When a gripper's jaws open, the 12 mm wide guide mouth between them lies bare and chips can fall on the drive wedge. We need something to close it. Datum is the centre of the housing's top face, X along the jaws' travel.

The flat top is 27 mm wide in Y. M2 threads are at (±12, ±11). The finger feet stand on the jaws from X ±18 outward when closed, and move away from there. Below, the jaws' noses pass 0.4 mm under the top face and the wedge rises to 0.5 mm under it, so nothing may sag or project down. It carries no load apart from knocks and the odd dropped part. The air is oily workshop air. Plan on 100 a year.

There are only 0.4 mm to the moving noses, so this has to be flat and stiff enough not to be dented into them. Mild steel sheet of 0.8 mm, DC01, does that across a 12 mm gap for light knocks: at a yield of about 200 MPa its middle gives way at 200 to 400 N. It doesn't for a heavy workpiece. Dented by 0.4 mm, it takes up at most 400 N x 0.4 mm = 0.16 J, and 2 kg, about the most this gripper carries, bring that after a fall of 8 mm. After such a hit, vent the air and look at the sheet, and change it if it is dented, before the jaws move again.

The outline is 34 x 26.6 mm. That stays 1 mm short of each finger foot with the jaws closed, and 0.2 mm inside both edges of the flat top. Corners have 1.5 mm radii so they don't catch a sleeve or a cloth. Four 2.4 mm holes let the M2 screws find their threads.

It is laser cut, deburred and blackened. In oily air the black finish with its oil film is enough, and a bent sheet is cheap to replace.

The model, in CadQuery:

```python
"""Cover sheet."""

import cadquery as cq

SHEET_LENGTH, SHEET_WIDTH, SHEET_THICK, SHEET_R = 34, 26.6, 0.8, 1.5
SHEET_SCREW_X, SHEET_SCREW_Y, SHEET_CLEAR = 12, 11, 2.4


def corners(x, y):
    return [(x, y), (-x, y), (-x, -y), (x, -y)]


result = (
    cq.Workplane("XY")
    .box(SHEET_LENGTH, SHEET_WIDTH, SHEET_THICK, centered=(True, True, False))
    .edges("|Z")
    .fillet(SHEET_R)
    .faces(">Z")
    .workplane(origin=(0, 0, SHEET_THICK))
    .pushPoints(corners(SHEET_SCREW_X, SHEET_SCREW_Y))
    .hole(SHEET_CLEAR)
)
```
